- Job: a buffer low on each flank of a pallet stacker. It must touch a wall or rack upright before the bumper's hinge does.
- Carrier: a flat, upright skirt of 8 mm weldable steel. The flat runs 213 mm back from the end of the rounded front corner (datum) and starts 95 mm above the floor.
- Hinge: its barrel stands 22 mm out from the skirt, 26 mm behind the datum, and starts 168 mm above the floor.
- Bumper band: its lower edge near the hinge is 164 mm above the floor.
- Load: glancing knocks from a truck of up to 2550 kg at creep speed, in both directions of travel.
- Indoors, dry. 300 a year.

The hinge barrel stands 22 mm out, so the stop has to reach clearly further. I take 45 mm, which leaves 23 mm between a wall and the barrel.

A folded bracket could dent and then let the hinge touch. A solid block costs little more, so the stop is flame cut from 50 mm S235 plate and needs no machining. Its 50 mm thickness stands upright and fits between the skirt's lower edge and the bumper band.

It is 132 mm long at the skirt, which gives long weld runs above and below. Each end stands square for its first 10 mm only, then slopes at 45° to the outer face, so that a post slides past. Ends that lean in by just 6 mm, with a 22 mm radius at the outer corners, are not enough for that: up to 26 mm from the skirt they are within 8° of square, so a post met there catches and takes the truck's full push. The outer face is 62 mm long, and a post on the slope passes the hinge barrel with 7 mm to spare. A post closer to the skirt than 10 mm meets the bumper band or the mast's base plate first, which stand 11.5 and 12 mm out. The outline is symmetrical, so the same piece serves both flanks.

CAD program (CadQuery, mm):

```python
"""Side stop, in its place on the truck.

x runs backwards from a point 38 mm behind the datum, y starts at the truck's middle and z at the floor.
"""

import cadquery as cq

BODY_HALF = 425
SIDE_STOP_X, SIDE_STOP_Z, SIDE_STOP_L, SIDE_STOP_OUT, SIDE_STOP_SQUARE, THICK_PLATE = 28, 105, 132, 45, 10, 50


def make_side_stop():
    """Beyond their short square foot the ends slope at 45 degrees, so that a post slides past."""
    half, slope = SIDE_STOP_L / 2, SIDE_STOP_OUT - SIDE_STOP_SQUARE
    return (
        cq.Workplane("XY")
        .polyline([
            (half, 0),
            (half, SIDE_STOP_SQUARE),
            (half - slope, SIDE_STOP_OUT),
            (slope - half, SIDE_STOP_OUT),
            (-half, SIDE_STOP_SQUARE),
            (-half, 0),
        ])
        .close()
        .extrude(THICK_PLATE)
    )


result = (
    make_side_stop()
    .rotate((0, 0, 0), (0, 0, 1), 180)
    .translate((SIDE_STOP_X, -BODY_HALF, SIDE_STOP_Z))
)
```
